- Needed: a cover for a motor's terminal box, removed by the electrician and tight against hose water.
- Datum: centre of the box's rim.
- Box: aluminium, bare, 78 x 67 mm outside with 5 mm corner radius and walls 3 mm thick; M4 threads at (±32, ±26.5).
- Gasket: closed-cell foam, 2 mm thick, to be squeezed to about 1.3. It has 7.6 mm holes at the screws and covers the rim all round.
- Screws: M4 pan heads, 8 mm across.
- The lid must be earthed through the box without a separate wire.
- The terminals end 7 mm below the rim, so the lid may be flat or hollow inside.
- 5,000 a year.

Foam seals only where it is squeezed, so the lid must not bow between screws 64 mm apart. A flat 2 mm plate would be soft. The middle is therefore raised to 4.5 mm and hollowed from below, which keeps the metal about 2 mm thick and makes a stiff shallow tray.

The raised part leaves the four corners free, so the screw heads sit on the flat 2 mm rim. Along the sides the hollow starts 3.5 mm from the edge, so the foam is pressed over the full 3 mm of the box's wall.

Under each screw a 7 mm pad, 1.3 mm high, passes through the foam. It stops the screw from crushing the gasket and earths the lid on the bare box.

The shape suits a simple two-part die: A380, with drafted edges and small fillets, gated along one long edge. Tumbling takes off the flash, and no paint follows, because the pads must conduct.

The model, in CadQuery:

```python
"""Lid. z = 0 is its flat underside, 1.3 mm above the box's rim; the outside faces up."""

import math
import cadquery as cq

CLEAR = {4: 4.5, 5: 5.5, 6: 6.6, 8: 9}  # ISO 273 holes
BOX = (78, 67)
BOX_DRAFT = 3
BOX_R = 5
FOAM_GAP = 1.3
STOP_D = 7
LID_RIM = 2
LID_H = 4.5
LID_SCREWS = [(u, v) for u in (-32, 32) for v in (-26.5, 26.5)]
LID_HOLLOW = 3.5


def tan(degrees):
    return math.tan(math.radians(degrees))


def boss(d, height, taper):
    """A drafted boss from z = 0, d across at its free end; with a negative height it hangs down."""
    return (
        cq.Workplane("XZ")
        .polyline([(0, 0), (d / 2 + abs(height) * tan(taper), 0), (d / 2, height), (0, height)])
        .close()
        .revolve(360, (0, 0, 0), (0, 1, 0))
    )


def lid_crown(inset):
    """The plan of the lid's raised middle, which leaves the corners to the screws."""
    u, v = BOX[0] / 2 - inset, BOX[1] / 2 - inset
    du, dv = LID_SCREWS[-1][0] - 3.5 - inset, LID_SCREWS[-1][1] - 3.5 - inset
    points = [
        (u, -dv), (u, dv), (du, dv), (du, v),
        (-du, v), (-du, dv), (-u, dv), (-u, -dv),
        (-du, -dv), (-du, -v), (du, -v), (du, -dv),
    ]
    inner = cq.selectors.BoxSelector((-du - 1, -dv - 1, -1), (du + 1, dv + 1, 1))
    return (
        cq.Sketch()
        .polygon(points + points[:1])
        .vertices(">X or <X or >Y or <Y")
        .fillet(2)
        .reset()
        .vertices(inner)
        .fillet(3.5 + inset)
        .reset()
    )


rim = (
    cq.Workplane("XY")
    .placeSketch(cq.Sketch().rect(*BOX).vertices().fillet(BOX_R).reset())
    .extrude(LID_RIM, taper=BOX_DRAFT)
)
crown = (
    cq.Workplane("XY", origin=(0, 0, LID_RIM))
    .placeSketch(lid_crown(1))
    .extrude(LID_H - LID_RIM, taper=10)
    .faces(">Z")
    .edges()
    .fillet(1)
)
hollow = (
    cq.Workplane("XY")
    .placeSketch(lid_crown(LID_HOLLOW))
    .extrude(LID_H - LID_RIM, taper=10)
    .faces(">Z")
    .edges()
    .fillet(0.8)
)
lid = rim.union(crown).cut(hollow)

stop = boss(STOP_D, -FOAM_GAP, 5)
for u, v in LID_SCREWS:
    lid = lid.union(stop.translate((u, v, 0)))

holes = cq.Workplane("XY").pushPoints(LID_SCREWS).circle(CLEAR[4] / 2).extrude(2 * LID_H, both=True)

result = lid.cut(holes)
```
